- Carries and turns one driven wheel of a 10 t rail cart.
- Datum: the wheel's middle plane; plus is outward.
- Wheel hub: bore 90 mm, from -41 to +55, key 25 x 14 x 80. It is fitted from the outer end.
- Two bearings, bore 80 mm, width 33 mm, from 78 to 111 on both sides, each held by a DIN 471 circlip.
- A loose spacer fills the room from the hub to the outer bearing and carries that side's seal.
- The inner side's seal needs a 100 mm running surface from -60 to -73. A second seal, for a 70 mm shaft, sits from -126 to -137.
- Coupling: bore 60 mm, from -407.5 to -487.5, key 18 x 11 x 70.
- Load: 37 kN at the datum; torque up to 650 N m from the coupling.
- 120 a year.

Everything slides on from one end or the other, so the diameters step down both ways from a 100 mm land. The land runs from -78 to -41. It stops the hub on one side and the inner bearing on the other, and its surface serves the seal.

Outward come the 90 mm hub seat and an 80 mm bearing seat. Inward come the other bearing seat, a 70 mm diameter for the second seal, and 60 mm for the coupling. The axle is 606.5 mm long, with centre holes in both ends for grinding.

Bending peaks under the wheel: 18.5 kN x 94.5 mm = 1.75 kN m. Counting only 81 mm because of the keyway, that is 34 MPa. At the coupling, the 53 mm under the keyway sees 22 MPa in torsion.

It is turned from quenched and tempered 42CrMo4, which gives a wide fatigue margin at keyways and circlip grooves. The 90 mm seat is 0.08 mm oversize for a press fit, the bearing seats 0.02 mm.

The model, in OpenSCAD:

```openscad
// Drive axle.

$fn = 180;

GAUGE = 1435;
RAIL_HEAD = 40;
WHEEL_X = (GAUGE + RAIL_HEAD) / 2;
WHEEL_WEB = 36;
INSULATION = 5;
HUB_FLANGE_T = 18;
HUB_END = 55;
PACK = WHEEL_WEB / 2 + INSULATION;
HUB_BACK = -PACK - HUB_FLANGE_T;
SEAT_D = 90;
LAND_D = 100;
PRESS = 0.08;
BEARING_D = 80;
BEARING_W = 33;
BEARING_AT = 78;
BEARING_FIT = 0.02;
CLIP_GROOVE = 76.5;
CLIP_SLOT = 2.65;
BEARING_END = BEARING_AT + BEARING_W;
AXLE_END = BEARING_END + 9;
CENTRE_DEPTH = 5;
SHAFT_SEAL = [70, 90, 10];
WHEEL_KEY = [25, 14, 80, 9, 5.4];
COUPLING_KEY = [18, 11, 70, 7, 4.4];
WHEEL_KEY_AT = (HUB_BACK + HUB_END) / 2;
SHAFT_D = 60;
COUPLING_X = 250;
COUPLING_L = 80;
COUPLING_SEAT = SHAFT_D + 0.06;
DRIVE_END = COUPLING_X - WHEEL_X;

function xy(p) = [p[0], p[1]];

function toward(here, other, distance) =
    here + (other - here) * distance / norm(other - here);

// A half section as [radius, z] points; a third number chamfers that corner.
function broken(corners) =
    let (n = len(corners))
    [for (i = [0 : n - 1])
        let (
            here = corners[i],
            before = corners[(i + n - 1) % n],
            after = corners[(i + 1) % n]
        )
        each len(here) == 3
            ? [for (other = [before, after]) toward(xy(here), xy(other), here[2])]
            : [here]
    ];

// The end of a shaft that is held between centres, from its axis outward.
function centre_hole(z, inward) =
    [[0, z + inward * CENTRE_DEPTH], [CENTRE_DEPTH * tan(30), z]];

function reversed(points) = [for (i = [len(points) - 1 : -1 : 0]) points[i]];

function flipped(p) = len(p) == 3 ? [p[0], -p[1], p[2]] : [p[0], -p[1]];

function axle_section() =
    let (
        seat = (BEARING_D + BEARING_FIT) / 2,
        groove = CLIP_GROOVE / 2,
        journal = [
            [seat, AXLE_END, 1],
            [seat, BEARING_END + CLIP_SLOT],
            [groove, BEARING_END + CLIP_SLOT],
            [groove, BEARING_END],
            [seat, BEARING_END]
        ],
        middle = [
            [seat, BEARING_AT - 0.5],
            [(SEAT_D + PRESS) / 2, BEARING_AT - 0.5, 1],
            [(SEAT_D + PRESS) / 2, HUB_BACK],
            [LAND_D / 2, HUB_BACK, 0.5],
            [LAND_D / 2, -BEARING_AT, 2],
            [seat, -BEARING_AT]
        ],
        shoulder = DRIVE_END + COUPLING_L,
        end = COUPLING_SEAT / 2,
        tail = [
            [SHAFT_SEAL[0] / 2, -AXLE_END],
            [SHAFT_SEAL[0] / 2, shoulder, 1.5],
            [end, shoulder],
            [end, DRIVE_END + 1, 1]
        ]
    )
    broken(concat(
        centre_hole(AXLE_END, -1),
        journal,
        middle,
        [for (p = reversed(journal)) flipped(p)],
        tail,
        reversed(centre_hole(DRIVE_END + 1, 1))
    ));

// A shaft's closed keyway, on its +x side.
module key_seat(key, d, at) {
    translate([d / 2 - key[3], 0, at])
        rotate([0, 90, 0])
            linear_extrude(key[1])
                hull()
                    for (side = [-1, 1])
                        translate([side * (key[2] - key[0]) / 2, 0])
                            circle(d = key[0]);
}

difference() {
    rotate_extrude()
        polygon(axle_section());
    key_seat(WHEEL_KEY, SEAT_D, WHEEL_KEY_AT);
    key_seat(COUPLING_KEY, SHAFT_D, DRIVE_END + COUPLING_L / 2);
}
```
